A small floor robot has two gearmotors, each lying on a flat pad in the hull. This part holds one motor down. Sizes are from the motor's axis and the gearbox's front face.

- Motor can: 12 mm round with flats 10 mm apart, top and bottom, from 9 to 24 behind the face.
- Pad: 5 below the axis and 28 wide. Ribs leave a gap 11.8 long, centred 15 behind the face.
- Two M2 threads in the pad, 10.4 to each side of the axis and 15 behind the face.
- A jammed wheel twists the motor with 0.1 N m.
- The motor must sit without play, although can and pad vary by a tenth or two.
- The robot travels in vans at up to 60 °C.
- 60 a year.

The clamp must press on the can, not merely surround it. I make it a bridge with two ears, whose feet stop 0.3 above the pad when its roof rests on the can's upper flat. The screws therefore load the motor before the ears can touch down.

The twist acts across the can's flat, 6.6 wide: 100 / 6.6 = 15 N on the roof. At 3.2 thick and 11.4 long, over a 12.4 span, that is 15 × 12.4 / 4 / 19.5 = 2.4 MPa.

The screws bend it more. Each pulls 10.4 - 3.3 = 7.1 outside the flat's edge and 3.2 outside the middle of the clamp's side. A quarter turn after the roof meets the can, 0.1 mm, gives each some 20 N. That is 20 × 7.1 / 19.5 = 7.3 MPa in the roof and 20 × 3.2 / 7.6 + 20 / 22.8 = 9.3 MPa in the sides, which PETG stands, and 40 N on the can outdoes the twist's 15 N. An M2 screw can pull over ten times as hard and crack the clamp, so at assembly each gets the quarter turn and no more.

The sides leave 0.2 round the can and are 2 thick at their thinnest. That just lets a 4 mm screw head sit beside them on the 4.2 mm ears. Small chamfers at the mouth lead it over the can.

PETG keeps its shape at 60 °C but slackens under the screws' steady pull, so after the first hot trip each screw gets another eighth of a turn. 60 a year pay for no mould. It is printed on its side, so that the layers run from ear to ear and the screws do not pull them apart.

CAD program (build123d, mm):

```python
"""Motor clamp. Stands as it is printed: z runs along the motor and y is up in the robot, from the motor's axis.

z = 0 is the clamp's middle, 15 behind the gearbox's front face.
"""

from build123d import *

LEAD_IN = 0.4
M2_CLEAR = 2.4
MOTOR_W = 12
MOTOR_H = 10
SEAT_PLAY = 0.2
CLAMP_L = 11.4
CLAMP_WALL = 2.2
CLAMP_TOP = 3.2
CLAMP_SLIT = 0.3
EAR_Y, EAR_T, CLAMP_SCREW_Y = 14, 4.2, 10.4

foot = CLAMP_SLIT - MOTOR_H / 2
with BuildPart() as clamp:
    with BuildSketch() as section:
        with Locations((0, foot)):
            Rectangle(MOTOR_W + 2 * CLAMP_WALL, MOTOR_H + CLAMP_TOP - CLAMP_SLIT, align=(Align.CENTER, Align.MIN))
            Rectangle(2 * EAR_Y, EAR_T, align=(Align.CENTER, Align.MIN))
        fillet(section.vertices().group_by(Axis.Y)[-1], CLAMP_WALL)
    extrude(amount=CLAMP_L / 2, both=True)
    with BuildSketch():  # takes the N20 can, 12 across and 10 over its flats
        Circle(MOTOR_W / 2 + SEAT_PLAY)
        Rectangle(MOTOR_W + 2 * SEAT_PLAY, MOTOR_H, align=(Align.CENTER, Align.MAX))
        Rectangle(2 * MOTOR_W, MOTOR_H, mode=Mode.INTERSECT)
    extrude(amount=CLAMP_L / 2, both=True, mode=Mode.SUBTRACT)
    chamfer(clamp.edges().filter_by(Axis.Z).group_by(Axis.Y)[0].sort_by(Axis.X)[1:3], LEAD_IN)
    with BuildSketch(Plane.XZ):
        with GridLocations(2 * CLAMP_SCREW_Y, 0, 2, 1):
            Circle(M2_CLEAR / 2)
    extrude(amount=MOTOR_H, mode=Mode.SUBTRACT)

result = clamp.part
```
